Design one fork of a universal joint for a machine leg; we need 2,400 a year. Datum: joint centre, pin along x, carrier face 53 mm below.

The carrier has a recess Ø47 × 3 and six M6 threads on a Ø78 circle, at 36, 90, 144, 216, 270 and 324° from the pin. A straight driver must reach the screws.

The pin belongs to a bought cross with needle cups Ø24 × 16, 74.5 over their closed ends, retained by 24 × 1.2 circlips. The bare cross measures 67 over its Ø14 trunnions and must go in before the cups, which are pressed with 5 kN. A second fork at right angles swings ±35°.

The leg pushes or pulls with up to 9.2 kN. At full swing this puts 5.3 kN along the pin. Indoor air.

At 2,400 a year a forging die pays, and forged C45 brings the arms near to shape. Flange, spigot and cup bores are then machined.

The eyes are 35 mm wide, which leaves 5.5 mm round each cup. Their outer faces, 41 mm from the centre, keep 2.4 mm of metal outside the circlip groove. A boss reaches in to 24 mm and backs 13 mm of the cup. The bare cross enters one eye at a tilt, swings in past the other and slides back to the middle.

Thrust along the pin bends one arm alone. The throat therefore has a round floor of R18 and straight 35° flanks, which keep the arm thick towards its root. That stress is still to be tested.

The flange is 90 × 8 mm. With screws at 36° instead of 30°, the 10 mm heads just pass the eyes. Side thrust adds 5.3 kN × 53 mm = 280 N m, about 2.2 kN on the worst screw, besides 1.3 kN of direct pull.

CAD program (CadQuery, mm):

```python
"""Yoke."""

import math
import cadquery as cq

CLEARANCE = {3: 3.4, 4: 4.5, 5: 5.5, 6: 6.6, 8: 9, 12: 13.5}
LEAD_IN = 0.5
YOKE_H, FLANGE_D, FLANGE_T = 53, 90, 8
SPIGOT_D = 47
SPIGOT_H = 2.5
SPIGOT_PLAY = 0.15
BOLT_CIRCLE, BOLT_ANGLES = 78, (36, 90, 144, 216, 270, 324)  # spread from 30 degrees so that a driver passes the eyes
BALL_R, NECK_R, FOOT_W = 45, 30, 48
EYE_D, EYE_IN, EYE_OUT = 35, 29, 41
EYE_BOSS_IN, EYE_BOSS_D = 24, 30  # a boss inside each eye backs the cup over all its needles
THROAT_Z, THROAT_FALL, DRAFT, FLANGE_DRAFT, FORGE_STOCK = -18, 11.5, 6, 3.5, 0.8  # the joint bends 44 degrees before eye and throat come near
THROAT_R, THROAT_FLANK = 18, 35  # straight flanks from the throat's round floor to the eyes keep the arms thick: one arm alone bears the thrust along its pin
CUP_D = 24
CUP_SPAN = 74.5
CLIP_GROOVE_D = 25.2
CLIP_GROOVE_W = 1.3


def polar(r, angle):
    return r * math.cos(math.radians(angle)), r * math.sin(math.radians(angle))


BOLTS = [polar(BOLT_CIRCLE / 2, a) for a in BOLT_ANGLES]


def throat(y):
    """The room between a yoke's arms, y from the parting of its dies."""
    half = EYE_IN + abs(y) * math.tan(math.radians(DRAFT))
    centre = THROAT_Z - THROAT_FALL * abs(y) / (FOOT_W / 2)
    x, drop = polar(THROAT_R, THROAT_FLANK)
    foot = centre - drop
    knee = foot + (half - x) / math.tan(math.radians(THROAT_FLANK))
    return (
        cq.Workplane("XZ", origin=(0, y, 0))
        .polyline([(-x, foot), (-half, knee), (-half, EYE_D), (half, EYE_D), (half, knee), (x, foot)])
        .threePointArc((0, centre - THROAT_R), (-x, foot))
        .close()
        .val()
    )


def flange_stock(y):
    """What the dies leave on each face of the flange, y from their parting."""
    return FORGE_STOCK + (FLANGE_D / 2 - abs(y)) * math.tan(math.radians(FLANGE_DRAFT))


def make_yoke_arms():
    """The forged part of a yoke, above its flange."""
    root = FLANGE_T - YOKE_H

    # the ball runs into its neck through a fillet
    neck_fillet = 8
    fillet_x = NECK_R + neck_fillet
    fillet_z = -math.sqrt((BALL_R + neck_fillet) ** 2 - fillet_x**2)
    touch = BALL_R / (BALL_R + neck_fillet)
    ball = (
        cq.Workplane("XZ")
        .polyline([(0, BALL_R), (0, root), (NECK_R, root), (NECK_R, fillet_z)])
        .tangentArcPoint((fillet_x * touch, fillet_z * touch), relative=False)
        .threePointArc((BALL_R, 0), (0, BALL_R))
        .close()
        .revolve(360, (0, 0, 0), (0, 1, 0))
    )

    half = [
        (EYE_D / 2, 0),
        (EYE_D / 2, -30),
        (FOOT_W / 2 - 1, root + flange_stock(FOOT_W / 2 - 1)),
        (FLANGE_D / 2, root + flange_stock(FLANGE_D / 2)),
        (FLANGE_D / 2, root),
    ]
    side = (
        cq.Workplane("YZ")
        .polyline([(-y, z) for y, z in half] + half[::-1])
        .threePointArc((0, EYE_D / 2), (-EYE_D / 2, 0))
        .close()
        .extrude(FLANGE_D, both=True)
        .edges("|X")
        .filter(lambda e: e.Center().z < -1 and abs(e.Center().y) < FLANGE_D / 2 - 1)
        .fillet(3)
    )
    room = cq.Solid.makeLoft([throat(y) for y in (-NECK_R, 0, NECK_R)], True)

    waisted = [(EYE_BOSS_IN + abs(y) * math.tan(math.radians(DRAFT)), y) for y in (-EYE_D, 0, EYE_D)]
    between = (
        cq.Workplane("XY")
        .polyline(waisted + [(-x, -y) for x, y in waisted])
        .close()
        .extrude(EYE_D, both=True)
    )
    bosses = (
        cq.Workplane("XY")
        .polyline([(EYE_BOSS_IN, 0), (EYE_IN + 3, 0), (EYE_IN + 3, EYE_D / 2 - 0.5), (EYE_BOSS_IN, EYE_BOSS_D / 2)])
        .close()
        .revolve(360, (0, 0, 0), (1, 0, 0))
        .mirror("YZ", union=True)
        .cut(between)
    )

    # the collar, which floors the throat
    drafted = (
        cq.Workplane("YZ")
        .polyline(
            [(-FLANGE_D / 2, root), (FLANGE_D / 2, root)]
            + [(y, root + flange_stock(y)) for y in (FLANGE_D / 2, 0, -FLANGE_D / 2)]
        )
        .close()
        .extrude(FLANGE_D, both=True)
    )
    collar = cq.Workplane("XY", origin=(0, 0, root)).circle(NECK_R).extrude(FLANGE_T).intersect(drafted)

    return ball.intersect(side).cut(cq.Workplane(obj=room)).union(bosses).union(collar)


SPIGOT_R, CUP_SEAT = (SPIGOT_D - SPIGOT_PLAY) / 2, CUP_D - 0.03
YOKE_FLANGE = [(0, -YOKE_H - SPIGOT_H), (SPIGOT_R - LEAD_IN, -YOKE_H - SPIGOT_H), (SPIGOT_R, -YOKE_H - SPIGOT_H + LEAD_IN),
               (SPIGOT_R, -YOKE_H), (FLANGE_D / 2 - LEAD_IN, -YOKE_H), (FLANGE_D / 2, LEAD_IN - YOKE_H), (FLANGE_D / 2, FLANGE_T - YOKE_H), (0, FLANGE_T - YOKE_H)]

arms = make_yoke_arms()
bolt_holes = (
    cq.Workplane("XY", origin=(0, 0, FLANGE_T - YOKE_H))
    .pushPoints(BOLTS)
    .circle(CLEARANCE[6] / 2)
    .extrude(-FLANGE_T)
)
yoke = (
    cq.Workplane("XZ")
    .polyline(YOKE_FLANGE)
    .close()
    .revolve(360, (0, 0, 0), (0, 1, 0))
    .union(arms)
    .cut(bolt_holes)
)

# each eye: a flat outer face, and a bore with its clip groove and lead-in
eye_face = cq.Workplane("XY", origin=(EYE_OUT, 0, 0)).box(
    BALL_R - EYE_OUT + 1, BALL_R, BALL_R, centered=(False, True, True)
)
eye_bore = (
    cq.Workplane("XY")
    .polyline([
        (0, 0),
        (0, CUP_SEAT / 2),
        (CUP_SPAN / 2, CUP_SEAT / 2),
        (CUP_SPAN / 2, CLIP_GROOVE_D / 2),
        (CUP_SPAN / 2 + CLIP_GROOVE_W, CLIP_GROOVE_D / 2),
        (CUP_SPAN / 2 + CLIP_GROOVE_W, CUP_SEAT / 2),
        (EYE_OUT - LEAD_IN, CUP_SEAT / 2),
        (EYE_OUT, CUP_SEAT / 2 + LEAD_IN),
        (EYE_OUT, 0),
    ])
    .close()
    .revolve(360, (0, 0, 0), (1, 0, 0))
)
for tool in (eye_face, eye_bore):
    yoke = yoke.cut(tool).cut(tool.mirror("YZ"))

result = yoke
```
